- Closes the outer end of a small oil-filled wheel that holds up a crawler track, and lets the oil be filled.
- Datum: the outer side of the wheel's outer ball bearing, with distances outward.
- Wheel bore: 51.985 mm, open as far as the wheel's face at 23 mm.
- The bearing's outer ring, 52 mm across, turns with the wheel. Its inner ring and the shaft stand still.
- The shaft, 25 mm across, reaches out to 4 mm and carries a snap ring.
- Filler: a bought M10 × 1 plug with a 14 mm collar and an 8 mm thread.
- No wheel load passes through it. It turns at about 250 rpm.
- Mud and washing jets from outside, oil from inside.
- 640 pieces a year.

The cap has to stay oil-tight and carries no wheel load, so I press it in, which saves screws and a gasket. It is turned from C45 bar to 52.08 mm, about 0.1 mm larger than the bore, with a 1 mm lead-in.

Its rim is 16 mm long and rests on the bearing's outer ring, which turns with it. It must not touch anything that stands still. A recess 45 mm across and 7 mm deep therefore clears the snap ring, and leaves 3 mm beyond the shaft's end.

The M10 × 1 thread for the plug goes through the middle. A 36 mm boss, 7 mm high, brings the plug's seat level with the wheel's face, where a key reaches it and mud can be wiped off before it is opened. The boss also makes the thread 16 mm long, twice what the plug needs.

The model, in CadQuery:

```python
"""Carrier cap."""

import cadquery as cq

LEAD = 1  # lead-in chamfer
CARRIER_BEARING = (25, 52, 15)
CAP_L, CAP_BOSS, CAP_BOSS_L, CAP_RECESS, CAP_RECESS_L, CAP_GRIP = 16, 36, 7, 45, 7, 0.08
CAP_PLUG = (10, 1, 8, 14, 3, 5)  # DIN 908: thread, pitch, length, collar, its height, key


d = CARRIER_BEARING[1] + CAP_GRIP
cap = (
    cq.Workplane("XY")
    .circle(d / 2)
    .extrude(CAP_L)
    .faces("<Z")
    .edges()
    .chamfer(LEAD)
    .faces(">Z")
    .workplane()
    .circle(CAP_BOSS / 2)
    .extrude(CAP_BOSS_L)
    .faces(">Z")
    .edges()
    .chamfer(LEAD)
    .faces("<Z")
    .workplane()
    .circle(CAP_RECESS / 2)
    .cutBlind(-CAP_RECESS_L)
    .faces(">Z")
    .workplane()
    .hole(CAP_PLUG[0])
)

result = cap
```
